- Needed: 200,000 a year, for the dark eye band of a toy robot's head. A 3 mm lamp behind it must shine through, and the inside must not show when the lamp is off.
- Datum: the ear axis at the head's middle, in the joint plane of the head's two halves; y up, z forward.
- The face shell in front is 1.4 mm thick. Its outside is 16.1 mm to each side and 17 forward at y 0, 12.8 and 13.2 at y 11, and 3.4 and 3.4 at y 17. A flat on each cheek passes through the point 14.6 mm out, y −4, z 7.3; its normal runs 0.89 outward, 0.09 down and 0.45 forward.
- Its opening spans y −4.5 to 13.2 and 11.7 mm to each side. In the middle a nose covers it below y −2.3 and a brow above y 11.1.
- Posts cross the space: 5 mm round at y −6 and 4.5 mm round at y 13.7.
- Ear bosses, 7 mm round, lie on the ear axis from 12.5 mm out.
- Ribs of the rear half end at the joint plane, 11.3 mm out at y 6.5 to 7.5.
- Lamp tip: y 4, z 6.2.

The band must pass lamplight yet look black, which calls for smoked polycarbonate. Injection moulding gives the double curve and a polished face in one step.

I shape it as a 1.1 mm shell that follows the inside of the face at a distance of 0.1 mm. It needs no screw or cement: the face stops it in front, and its rear edge stands at the joint plane, where the ribs of the rear half hold it.

It runs down to y −6.4, nearly 2 mm below the opening, so no edge shows. Notches let the fixed parts through: 5.4 mm round at the lower post, 5 mm wide at the upper one and 7.2 mm round at each ear. The two on the centre line hide behind nose and brow. The ear notches also keep the visor from sliding up or down and from tilting sideways. They are round, so they would let it turn about the ear axis; there the two posts stop it after about 0.2 mm. Its gate goes on the hidden rim.

The part in build123d (millimetres):

```python
"""Visor."""

import math
from bisect import bisect
from functools import cache
from itertools import accumulate
from build123d import *

WALL = 1.4
DRAFT = 1.5  # of skins
CORE_DRAFT = 0.6  # of the lower edge
FAR = 30  # reaches out of any half shell
SLIP = 0.1  # play of laid-in pieces
BOSS_D = 4.6
HEAD = [(-12.7, -14.4, 14.4, 16.1, 13.6, 2.4), (-9.3, -15.2, 15.2, 16.6, 14.7, 2.4), (-5, -15.9, 15.9, 17, 15.8, 2.4), (0, -16.1, 16.1, 17, 16.3, 2.3),
        (6, -15.3, 15.3, 15.9, 15.4, 2.1), (11, -12.8, 12.8, 13.2, 12.8, 2), (15, -8.4, 8.4, 8.7, 8.4, 2), (17, -3.4, 3.4, 3.4, 3.4, 2)]
CHIN = [(-16, -9.2, 9.2, 7.8, 9.7, 2.3), (20, -41.5, 41.5, 55, 36, 2.3)]  # the cone under the jaw
CHEEK = Plane((14.6, -4, 7.3), z_dir=(0.89, -0.09, 0.45))
VISOR_T, VISOR_LOW = 1.1, -6.4
HEAD_SCREW = (0, -6)
HEAD_PEG = (0, 13.7)
EAR_BOSS_D = 7
EAR_IN = 12.5
EAR_OUT = 16.4


def rod(x, y, z0, z1, d, draft=0.0):
    """A round along Z, d across at z0; it narrows toward z1 by the draft."""
    plane, long = Plane((x, y, z0), x_dir=(1, 0, 0), z_dir=(0, 0, z1 - z0)), abs(z1 - z0)
    return Solid.make_cone(d / 2, d / 2 - long * math.tan(math.radians(draft)), long, plane) if draft else Solid.make_cylinder(d / 2, long, plane)


def cross_rod(x0, x1, y, d):
    """A round along X that lies in the parting face."""
    return Solid.make_cylinder(d / 2, abs(x1 - x0), Plane((x0, y, 0), x_dir=(0, 0, -1), z_dir=(x1 - x0, 0, 0)))


def rect(x0, x1, y0, y1):
    (x0, x1), (y0, y1) = sorted((x0, x1)), sorted((y0, y1))
    return [(x0, y0), (x1, y0), (x1, y1), (x0, y1)]


def outline(points, grow=0.0, radius=0.0):
    """A closed outline through the points, moved outward by grow, with round corners."""
    corners = [Vector(p) for p in points]
    if sum(a.cross(b).Z for a, b in zip(corners, corners[1:] + corners[:1])) < 0:
        corners.reverse()
    ways = [(b - a).normalized() for a, b in zip(corners, corners[1:] + corners[:1])]
    moved = [p + Vector(a.Y + b.Y, -a.X - b.X) * (grow / (1 + a.dot(b))) for p, a, b in zip(corners, ways[-1:] + ways, ways)]
    face = Face(Wire.make_polygon(moved))
    return (face.fillet_2d(radius, face.vertices()) if radius else face).outer_wire()


def prism(points, z0, z1, draft=CORE_DRAFT, grow=0.0, radius=0.0):
    """An outline at z0 drawn to z1; it narrows on the way by the draft."""
    start = outline(points, grow, radius).moved(Pos(0, 0, z0))
    if not draft:
        return Solid.extrude(Face(start), (0, 0, z1 - z0))
    return Solid.make_loft([start, outline(points, grow - abs(z1 - z0) * math.tan(math.radians(draft)), radius).moved(Pos(0, 0, z1))], ruled=True)


def below(plane):
    return Solid.make_box(600, 600, 100, Plane(plane.from_local_coords((-300, -300, -100)), plane.x_dir, plane.z_dir))


def pair(*solids):
    """Each solid and its mirror image across the middle."""
    return [*solids, *[s.mirror(Plane.YZ) for s in solids]]


def fair(rows, count):
    """Rows at even steps, on curves that pass through the given ones and never overshoot them."""
    steps = [max(math.dist(a[:2], b[:2]), math.dist(a[2:4], b[2:4]), abs(a[4] - b[4])) for a, b in zip(rows, rows[1:])]
    rates = [[(v - u) / h for u, v in zip(a, b)] for a, b, h in zip(rows, rows[1:], steps)]
    slopes = [rates[0], *([2 * p * q / (p + q) if p * q > 0 else 0 for p, q in zip(a, b)] for a, b in zip(rates, rates[1:])), rates[-1]]
    run, out = [0, *accumulate(steps)], []
    for i in range(count):
        k = min(bisect(run, s := run[-1] * i / (count - 1)), len(steps)) - 1
        t, h = (s - run[k]) / steps[k], steps[k]
        out.append([(1 + 2 * t) * (1 - t) ** 2 * a + t * (1 - t) ** 2 * h * p + t * t * (3 - 2 * t) * b + t * t * (t - 1) * h * q
                    for a, b, p, q in zip(rows[k], rows[k + 1], slopes[k], slopes[k + 1])])
    return out


def shrunk(rows, wall):
    """The rows of the surface that lies one wall further in (further out, if negative)."""
    out, sign = [], math.copysign(1, wall)
    for row in rows:
        a, b = complex(*row[:2]), complex(*row[2:4])
        u, moves, gaps = (b - a) / abs(b - a), [[], [], []], []
        for other in rows:
            p, q = (complex(*other[:2]) - a) / u, (complex(*other[2:4]) - b) / u
            gaps.append(abs(p.imag + q.imag) / 2)
            for move, (lead, gap) in zip(moves, ((p.real, p.imag), (-q.real, q.imag), (row[4] + row[6] - other[4] - other[6], gaps[-1]))):
                if abs(gap) < abs(wall):
                    move.append(sign * lead + math.sqrt(wall ** 2 - gap ** 2))
        da, db, dh = (sign * max(move) for move in moves)
        if min(gaps[0], gaps[-1]) > wall - 0.04 and min(abs(b - a) - da - db, 2 * (row[4] - dh)) > 2:
            a, b = a + u * da, b - u * db
            out.append([a.real, a.imag, b.real, b.imag, row[4] - dh, *row[5:]])
    return out


def arch(row, lean, tilt, points=16):
    """One section of a skin. Its sides lean in, its plane tilts, and its feet run on below the parting."""
    a, b, high, full = Vector(*row[:2], row[6]), Vector(*row[2:4], row[6]), row[4], row[5]
    across, half = (b - a).normalized(), (b - a).length / 2
    up, lean = Vector(-across.Y * tilt, across.X * tilt, 1), min(lean * high, 0.5 * half)
    turns = [k * math.pi / 200 for k in range(201)]
    rise = [abs(math.sin(t)) ** (2 / full) if 0 < k < 200 else 0 for k, t in enumerate(turns)]
    fine = [complex(half - (half - lean * r) * math.copysign(abs(math.cos(t)) ** (2 / full), math.cos(t)), high * r) for t, r in zip(turns, rise)]
    run = [0, *accumulate(abs(q - p) for p, q in zip(fine, fine[1:]))]
    spots = [(bisect(run, s := run[-1] * k / points) - 1, s) for k in range(1, points)]
    foot = complex(-lean, -high) / abs(complex(lean, high)) * run[-1] / points
    flat = [foot, 0j, *(fine[i] + (fine[i + 1] - fine[i]) * (s - run[i]) / (run[i + 1] - run[i]) for i, s in spots), fine[-1], fine[-1] - foot.conjugate()]
    curve = [a + across * p.real + up * p.imag for p in flat]
    spline = Edge.make_spline(curve, [curve[1] - curve[0], curve[-1] - curve[-2]], parameters=list(range(len(curve))), scale=False)
    return Wire([spline, Edge.make_line(curve[-1], curve[0])])


def stations(rows, wall):
    """The rows that a skin is lofted through."""
    count = min(max(3 * len(rows), 4), 40) if len(rows) > 2 else 3
    rows = [(*row, 0)[:7] for row in rows]
    return fair(shrunk(fair(rows, 300), wall) if wall else rows, count)


def skin(rows, wall=0.0, parting=None):
    """A smooth half body over the parting face through rows (x, y, x, y, height, fullness, lift); with a wall, the room inside it."""
    rows = stations(rows, wall)
    count, slope, sections = len(rows), math.tan(math.radians(DRAFT)), []
    for k, row in enumerate(rows):
        before, after = rows[max(k - 1, 0)], rows[min(k + 1, count - 1)]
        across = complex(row[2] - row[0], row[3] - row[1])
        runs = [complex(after[i] - before[i], after[i + 1] - before[i + 1]) / across for i in (0, 2)]
        steep = min(max(abs(r) / max(abs(r.imag), 1e-9) for r in runs), 3)
        sections.append(arch(row, slope * steep, slope * (1 - 2 * k / (count - 1))))
    return Solid.make_loft(sections).cut((parting or below(Plane.XY)).moved(Pos(0, 0, -0.2 * bool(wall)))).solid()


def level(rows, first=True):
    """Level rows as a skin takes them, for the first or the other half."""
    return [(x0, y, x1, y, one if first else other, full[not first] if isinstance(full, tuple) else full) for y, x0, x1, one, other, full in rows]


@cache
def skull(front, wall=0.0):
    """The head's dome, with a crease along the jaw and a flat on each cheek."""
    dome = skin(level(HEAD, front), wall) & skin(level(CHIN, front), wall)
    return dome.cut(*pair(below(CHEEK.offset(-wall).reverse()))).solid() if front else dome.solid()


def ear_notches():
    return pair(cross_rod(EAR_IN - 2, EAR_OUT + 1, 0, EAR_BOSS_D + 2 * SLIP))


def visor_openings():
    return [prism(rect(-20, 20, -20, VISOR_LOW), -1, FAR, -CORE_DRAFT), rod(*HEAD_SCREW, -1, FAR, BOSS_D + 0.8), prism(rect(-2.5, 2.5, HEAD_PEG[1] - 2.4, 20), -1, FAR, 0), *ear_notches()]


with BuildPart() as visor:
    add(skull(True, WALL + SLIP).cut(below(Plane.XY)))
    add(skull(True, WALL + SLIP + VISOR_T), mode=Mode.SUBTRACT)
    add(visor_openings(), mode=Mode.SUBTRACT)

result = visor.part
```
